Wafer carriers reach out of a tower through this upright wall, which also holds one end of a bridge. Heights are from the deck, y from mid-length.

- Deck: 4 mm locating hole at y -95 and slot at y 95, both 6.5 mm deep; M4 screws from below at y ±65 and ±125, reaching 9 mm into the wall.
- Carriers cross within y ±23, heights 11 to 68, moving 2 mm. Their finger stacks are lowered in from above, before the bridge.
- A sensor lead crosses at height 82, near y 6; downflow enters here.
- Bridge: 76 mm wide, ends 5 mm thick, top at 87, M3 screws at y ±29.5.
- Air guides behind: M3 screws at y ±50, heights 12, 32, 52 and 72.
- Options: M3 threads through the wall at y ±34, heights 8 and 74, closed by screws.
- Tower cover: on top at 87 and over the ends at y ±150, M3 screws at heights 13 and 77.5.
- Posts stand 14 mm behind the inner face.
- Lifting by the bridge: 88 N.
- Cleanroom; 150 a year.

The finger stacks come in from above, so the window has to be open at the top. It is 52 mm wide, 3 mm clear of the carriers on each side, and starts 6 mm above the deck, 5 mm below the lowest of them. The open top also passes the sensor lead, and the whole window admits the downflow.

A notch 80 mm wide and 5 mm deep across the top takes the bridge's end, flush with the wall, so the cover lies flat.

The wall is 8 mm thick. That leaves 2 mm of metal either side of the four M4 threads in its lower edge, which share the 88 N lift at 22 N each, and 6 mm to the posts behind. Two 3.98 mm bores in the lower edge hold pressed pins for the deck's hole and slot.

Milling from 6061-T6 plate suits the many threads in faces and edges. The wall is anodised, with threads and fits masked.

CAD program (CadQuery, mm):

```python
"""Right wall."""

import cadquery as cq

UP = (0, 0, 1)
DOWN = (0, 0, -1)
BOTH = (1, -1)
PITCH = {2: 0.4, 2.5: 0.45, 3: 0.5, 4: 0.7, 5: 0.8, 6: 1, 8: 1.25}
DOWEL_FIT = 0.02  # dowels are tight on one side and free on the other
REAM_STOCK = 0.2
LEAD_IN = 0.3
BODY_Y = 150
PLATE_T = 8
WALL_Z = 101
TOP_Z = 188
FRAME_SCREW_Y, FRAME_THREAD = (-125, -65, 65, 125), 10.5
DOWEL_Y, DOWEL_D, DOWEL_L = (-95, 95), 4, 12  # ISO 2338
DOWEL_TIGHT = DOWEL_D - DOWEL_FIT
WINDOW_W, WINDOW_Z, WINDOW_R = 52, 107, 7
CHEEK_HOLE_Y, CHEEK_HOLE_Z = (50, 45), (113, 133, 153, 173)  # y in the right and the left wall
OPTION_HOLES = ([(y, z) for y in (-34, 34) for z in (109, 175)], [(65, 164), (65, 174)])  # closed by screws
BRIDGE_LAP = 5
BRIDGE_NOTCH = 80
BRIDGE_SCREW_Y, BRIDGE_THREAD = 29.5, 7.5
COVER_THREAD = 6
WALL_SCREW_Z = (114, 178.5)


def tap_blind(body, plane, places, size, depth):
    return (
        body.copyWorkplane(cq.Workplane(plane))
        .pushPoints(places)
        .hole(size - PITCH[size], depth + 3 * PITCH[size])
        .pushPoints(places)
        .hole(size, depth)
    )


def ream_blind(body, plane, places, diameter, depth, spare=1):
    """A fitting hole with a lead-in."""
    return (
        body.copyWorkplane(cq.Workplane(plane))
        .pushPoints(places)
        .hole(round(diameter - REAM_STOCK, 1), depth + spare)
        .pushPoints(places)
        .cskHole(diameter, diameter + 2 * LEAD_IN, 90, depth)
    )


side = 0

height = TOP_Z - WALL_Z
window = (
    cq.Workplane("YZ", origin=(0, 0, height))
    .rect(WINDOW_W, 2 * (TOP_Z - WINDOW_Z))
    .extrude(PLATE_T / 2, both=True)
    .edges("|X")
    .fillet(WINDOW_R)
)
notch = cq.Workplane("XY", origin=(0, 0, height)).box(PLATE_T, BRIDGE_NOTCH, 2 * BRIDGE_LAP)
plate = (
    cq.Workplane("XY")
    .box(PLATE_T, 2 * BODY_Y, height, centered=(True, True, False))
    .cut(window)
    .cut(notch)
)

through = [(j * CHEEK_HOLE_Y[side], z) for j in BOTH for z in CHEEK_HOLE_Z] + OPTION_HOLES[side]
plate = (
    plate.copyWorkplane(cq.Workplane("YZ", origin=(PLATE_T / 2, 0, 0)))
    .pushPoints([(y, z - WALL_Z) for y, z in through])
    .hole(3)  # M3
)

bottom = cq.Plane(origin=(0, 0, 0), xDir=(0, 1, 0), normal=DOWN)
plate = tap_blind(plate, bottom, [(y, 0) for y in FRAME_SCREW_Y], 4, FRAME_THREAD)
plate = ream_blind(plate, bottom, [(y, 0) for y in DOWEL_Y], DOWEL_TIGHT, DOWEL_L / 2)

seat = cq.Plane(origin=(0, 0, height - BRIDGE_LAP), xDir=(0, 1, 0), normal=UP)
plate = tap_blind(plate, seat, [(j * BRIDGE_SCREW_Y, 0) for j in BOTH], 3, BRIDGE_THREAD)

for j in BOTH:
    end = cq.Plane(origin=(0, j * BODY_Y, 0), xDir=UP, normal=(0, j, 0))
    plate = tap_blind(plate, end, [(z - WALL_Z, 0) for z in WALL_SCREW_Z], 3, COVER_THREAD)

result = plate
```
